128 needles leave the back of an epoxy block in two layers, each with a fine wire soldered to its end. The joints nearly touch, carry up to 20 V and would break if a wire were tugged. They need insulating and supporting. 600 rows a year.

x is measured from the needle tips, depth from the tip plane:
- The block's back face is at x = 6.6, 33 mm long, and its carrier continues flush below it.
- The needles bend down at x = 6.9, about 1.1 to 1.2 mm deep.
- One layer falls at 25° and ends at x = 9.6, 2.4 mm deep; the other falls at 55° and ends at x = 8.6, 3.7 mm deep.
- Pitch in a layer is 0.5 mm. Joints are 0.45 mm thick, over the last 1 mm of each needle.
- Stay at least 0.5 mm below the tips and above a steel foot 6 mm deep.
- 20 to 85 °C; washed in alcohol.

Joints of 0.45 mm at 0.5 mm pitch leave gaps of 0.05 mm. No separate insulator fits in there, but a liquid does. So the seal is epoxy, poured round the finished joints and cured, and it bonds to the block behind it. Thin resin alone would run down onto the steel foot. So only the first coat is thin, to creep into the gaps, and a non-sag epoxy builds the bead over it.

The bead is part of a circle of 3.5 mm radius centred on the upper layer's bend. Both layers fan out from about that point with shanks 3 mm long. One radius therefore covers every joint and reaches 0.4 to 0.5 mm past each needle's end. A tug on a wire then goes into the bead before it reaches the solder.

The top is level, 0.8 mm below the tips, which still leaves about 0.3 mm of resin over the upper needles where they bend. The underside ends 4.6 mm deep, clear of the steel foot by 1.4 mm. The bead is 33 mm long, like the block.

The model, in CadQuery:

```python
"""Joint seal. A bead of epoxy behind the block. It parts the shanks and their solder joints, and grips the wires' insulation."""

from math import cos, radians, sin, tan
import cadquery as cq

INNER_X = 0.4
RING_W = 14
NEEDLE_D, SLOPE, TIP_LEAN = 0.1, 7, 6
UPPER, LOWER = 0.3, 0.4  # knees of the two layers, under the tips
ARM = 3  # free length
# knee, dip, shank: behind the block the shanks dip away from the tip plane, and the layers part
NEEDLES = {"Upper needle": (UPPER, 25, 3), "Lower needle": (LOWER, 55, 3)}
DIP_X, DIP_R = 6.9, 0.5
OUTPUTS, OUTPUT_PITCH = 128, 0.25  # count and pitch suit the finest wire
BED_W, BED_L = RING_W / 2 - INNER_X - ARM, 33
LAP = 1
JOINT_D = 0.45
SEAL_R, SEAL_TOP = 3.5, 0.8  # round the dips; under the tips


def polar(radius, angle):
    return radius * cos(radians(angle)), radius * sin(radians(angle))


def knee(depth):
    return depth * tan(radians(TIP_LEAN)), -depth


def on_slope(x, depth):
    """(x, z) from the tip, on the slope that starts at a knee of this depth."""
    return x, -depth - (x - knee(depth)[0]) * tan(radians(SLOPE))


def on_shank(name, past=0):
    """(x, z) on the line of a needle's shank, this far past its end."""
    depth, dip, shank = NEEDLES[name]
    (x, z), (dx, dz) = on_slope(DIP_X, depth), polar(shank + past, -dip)
    return x + dx, z + dz


def spaced(count, pitch):
    return [(k - (count - 1) / 2) * pitch for k in range(count)]


OUTPUT_ROW = [("Lower needle" if k % 2 else "Upper needle", y) for k, y in enumerate(spaced(OUTPUTS, OUTPUT_PITCH))]


def rod_plane(point, angle):
    """A plane across a rod that runs at this angle in XZ."""
    (x, z), (dx, dz) = point, polar(1, angle)
    return cq.Plane(origin=(x, 0, z), normal=(dx, 0, dz))


def bent_wire(name):
    """A needle from its knee to the end of its shank; the tip is the origin, and the shank falls away toward +x."""
    depth, dip, shank = NEEDLES[name]
    setback = DIP_R * tan(radians(dip - SLOPE) / 2)  # from the dip's corner to the ends of its bend
    path = (
        cq.Workplane("XZ")
        .moveTo(*knee(depth))
        .lineTo(*on_slope(DIP_X - setback * cos(radians(SLOPE)), depth))
        .tangentArcPoint(on_shank(name, setback - shank), relative=False)
        .lineTo(*on_shank(name))
    )
    return cq.Workplane(rod_plane(knee(depth), -SLOPE)).circle(NEEDLE_D / 2).sweep(path)


seal = (
    cq.Workplane("XZ", origin=(0, BED_L / 2, 0))
    .moveTo(*on_slope(DIP_X, UPPER))
    .circle(SEAL_R)
    .extrude(BED_L)
    .intersect(
        cq.Workplane("XY")
        .box(2 * SEAL_R, 2 * BED_L, 2 * SEAL_R, centered=(False, True, False))
        .translate((ARM + BED_W, 0, -SEAL_TOP - 2 * SEAL_R))
    )
)

for name, (depth, dip, shank) in NEEDLES.items():
    joint = cq.Workplane(rod_plane(on_shank(name, -LAP), -dip)).circle(JOINT_D / 2).extrude(2 * LAP)
    wire = bent_wire(name).union(joint)
    seal = seal.cut(
        cq.Compound.makeCompound([wire.translate((0, y, 0)).val() for piece, y in OUTPUT_ROW if piece == name])
    )

result = seal
```
